This is the beam of a small enclosed linear axis. It carries guide, carriage and end pieces. Heights are from its underside, widths from its centre plane.

- Length between end pieces: 410 mm.
- Guide rail: 18 mm wide, 400 long, base at 5 mm; thirteen M4 threads in its underside, 30 mm apart, the first 22 mm from the drive end.
- Moving parts inside: 30 mm wide from 7.9 to 12.6 mm high, 32.4 wide up to 20.5, then 25 wide and round about a screw at 25. An 18 mm neck leaves through the top.
- Carriage underside: 40.5 mm high; from 17.2 mm out it slopes down at 45° to skirts that end at 38.5.
- Cover strip: 31.5 x 0.6 mm, flush on top; barbed ribs 1 mm deep reach 10.3 mm from centre.
- End pieces: M4 screws at ±15.5, heights 4.5 and 34; 3 mm dowels at ±17, height 25. The far piece has a round boss, 27 mm across and centred on the screw, that reaches 6 mm into the beam.
- Bed clamps: they grip in side grooves 3 mm high, 2 deep, from 7 mm up.
- Load: 450 N sideways, 57 mm up.
- 1000 a year, 0 to 80 °C.

Almost everything here runs the full length, so I extrude it in 6063-T6 and machine only what must be exact. The section is 40 x 40 mm. Its side walls are 3.2 mm beside the widest moving parts. Lower down the cavity narrows to 31.2 mm, which keeps 2.4 mm of wall behind the clamp grooves. Between their lower corners and the screw ports it is about 2 mm, and 1.7 mm where the ports are tapped. At dowel height it narrows to 28 mm, so a 3 mm hole has 1.5 mm of metal on both sides.

The top slot is 20 mm wide, 1 mm clear of the neck on each side. Its lips are undercut by 0.6 mm for the strip's barbs. The four screw ports open into the cavity, so the die needs no separate thin cores for them.

The rail's seat is milled 2 mm into the 7 mm floor. One edge is the datum that the rail is pushed against; the other leaves 0.5 mm. Screw heads sink 2.5 mm into the underside, so the beam lies flat on its bed. Dowel holes are reamed to 2.97 mm to grip their pins. The pins go in 6 mm, and a hole that ended flat there would leave no room for the reamer's lead. So each hole is first drilled 2.8 mm wide and 7 mm deep, then reamed to size over the upper 6 mm.

CAD program (CadQuery, mm):

```python
"""Profile."""

import cadquery as cq

WIDTH = 40
AXIS_Z = 25  # screw axis above the underside
STROKE = 200
STROKE_START = 102  # carriage middle at the drive end of the stroke
CORE = {3: 2.5, 4: 3.3, 5: 4.2}  # tap drills
CLEAR = {3: 3.4, 4: 4.5, 5: 5.5}  # clearance holes
PROFILE_L = 410
PROFILE_H = 40
PROFILE_CHAMFER = 3
PROFILE_R = 1
GROOVE_Z, GROOVE_H = 7, 3  # groove for the mounting brackets
GROOVE_DEPTH = 2
LINE_Z, LINE_DEPTH = 20, 0.2  # fine line along each side
SLOT_W, LIP_LAND, LIP_UNDERCUT = 20, 0.25, 0.6  # the strip's barbs catch under the lips of the slot
FLOOR_Z = 7
CAVITY = [(15.6, FLOOR_Z), (15.6, 10.8), (16.8, 12), (16.8, 21), (14, 23.8), (14, 28.5), (SLOT_W / 2 + LIP_UNDERCUT, 34.2)]  # one half
PORT_Y, PORT_ZS = 15.5, (4.5, 34)  # screw ports
PORT_LEAN, PORT_SLIT, PORT_REACH = (-80, 32), 1.7, 5  # each port opens to the cavity
PORT_THREAD = 10
PORTS = [(side * PORT_Y, z) for z in PORT_ZS for side in (-1, 1)]
PIN_TIGHT = 2.97  # the reamed hole that grips a 3 mm pin
PIN_PILOT, REAM_ROOM = 2.8, 1  # it is first drilled this wide, and so much deeper for the reamer's lead
DOWELS, DOWEL_L, DOWEL_OUT = [(-17, AXIS_Z), (17, AXIS_Z)], 10, 4  # jig-drilled from the rail's seat and datum edge
RAIL_W = 18
RAIL_H = 7
RAIL_PITCH, RAIL_HOLES, RAIL_HEAD, RAIL_SINK = 30, 13, 8, 2.5  # M4 from below, the heads sunk in the profile
RAIL_X, RAIL_Z = STROKE_START + STROKE / 2, 5
RAIL_XS = [RAIL_X + RAIL_PITCH * (k - (RAIL_HOLES - 1) / 2) for k in range(RAIL_HOLES)]
RAIL_ROOM = 0.5  # beside the rail, opposite its datum edge
STRIP_W = 31.5
STRIP_T, STRIP_PLAY = 0.6, 0.6
STRIP_Z = PROFILE_H - STRIP_T


def both_sides(half):
    return half + [(-y, z) for y, z in reversed(half)]


def extruded_profile():
    side, under, lip = WIDTH / 2, SLOT_W / 2 + LIP_UNDERCUT, STRIP_Z - LIP_LAND
    body = (
        cq.Workplane("YZ")
        .polyline(both_sides([(side, 0), (side, PROFILE_H - PROFILE_CHAMFER), (side - PROFILE_CHAMFER, PROFILE_H)]))
        .close()
        .extrude(PROFILE_L)
        .edges("|X")
        .fillet(PROFILE_R)
    )
    cavity = (
        cq.Workplane("YZ")
        .polyline(both_sides(CAVITY + [(under, lip - LIP_UNDERCUT), (SLOT_W / 2, lip), (SLOT_W / 2, PROFILE_H)]))
        .close()
        .extrude(PROFILE_L)
        .edges("|X")
        .filter(lambda e: e.Center().z <= CAVITY[-1][1] + 0.1)
        .fillet(PROFILE_R * 0.8)
    )
    # the strip lies flush in the top
    strip = cq.Workplane("XY", origin=(0, 0, STRIP_Z)).box(
        PROFILE_L, STRIP_W + STRIP_PLAY, PROFILE_H, centered=(False, True, False)
    )
    grooves = (
        cq.Workplane("YZ")
        .pushPoints([(-side, GROOVE_Z + GROOVE_H / 2), (side, GROOVE_Z + GROOVE_H / 2)])
        .rect(2 * GROOVE_DEPTH, GROOVE_H)
        .extrude(PROFILE_L)
        .edges("|X")
        .fillet(0.4)
    )
    lines = (
        cq.Workplane("YZ")
        .pushPoints([(-side, LINE_Z), (side, LINE_Z)])
        .polygon(4, 2 * LINE_DEPTH)
        .extrude(PROFILE_L)
    )
    ports = cq.Workplane("YZ").pushPoints(PORTS).circle(CORE[4] / 2).extrude(PROFILE_L)
    body = body.cut(cavity).cut(strip).cut(grooves).cut(lines).cut(ports)
    for z, lean in zip(PORT_ZS, PORT_LEAN):
        for way in (-1, 1):
            slit = (
                cq.Workplane("YZ", origin=(0, way * PORT_Y, z))
                .transformed(rotate=(0, 0, 90 + way * (90 + lean)))
                .rect(PORT_REACH, PORT_SLIT, centered=(False, True))
                .extrude(PROFILE_L)
            )
            body = body.cut(slit)
    return body


# the rail's seat and datum edge
seat = cq.Workplane("XY", origin=(0, -RAIL_W / 2, RAIL_Z)).box(
    PROFILE_L, RAIL_W + RAIL_ROOM, RAIL_H, centered=False
)
rail_points = [(x, 0) for x in RAIL_XS]
profile = (
    extruded_profile()
    .cut(seat)
    .cut(cq.Workplane("XY").pushPoints(rail_points).circle(RAIL_HEAD / 2).extrude(RAIL_SINK))
    .cut(cq.Workplane("XY").pushPoints(rail_points).circle(CLEAR[4] / 2).extrude(RAIL_Z))
)

threads = cq.Workplane("YZ").pushPoints(PORTS).circle(4 / 2).extrude(PORT_THREAD)
reamed = DOWEL_L - DOWEL_OUT
dowel_hole = (
    cq.Workplane("XY")
    .polyline([
        (0, 0),
        (0, PIN_TIGHT / 2 + 0.3),
        (0.3, PIN_TIGHT / 2),
        (reamed, PIN_TIGHT / 2),
        (reamed, PIN_PILOT / 2),
        (reamed + REAM_ROOM, PIN_PILOT / 2),
        (reamed + REAM_ROOM, 0),
    ])
    .close()
    .revolve(360, (0, 0, 0), (1, 0, 0))
)
for tool in [threads] + [dowel_hole.translate((0, y, z)) for y, z in DOWELS]:
    profile = profile.cut(tool).cut(tool.mirror("YZ").translate((PROFILE_L, 0, 0)))

result = profile
```
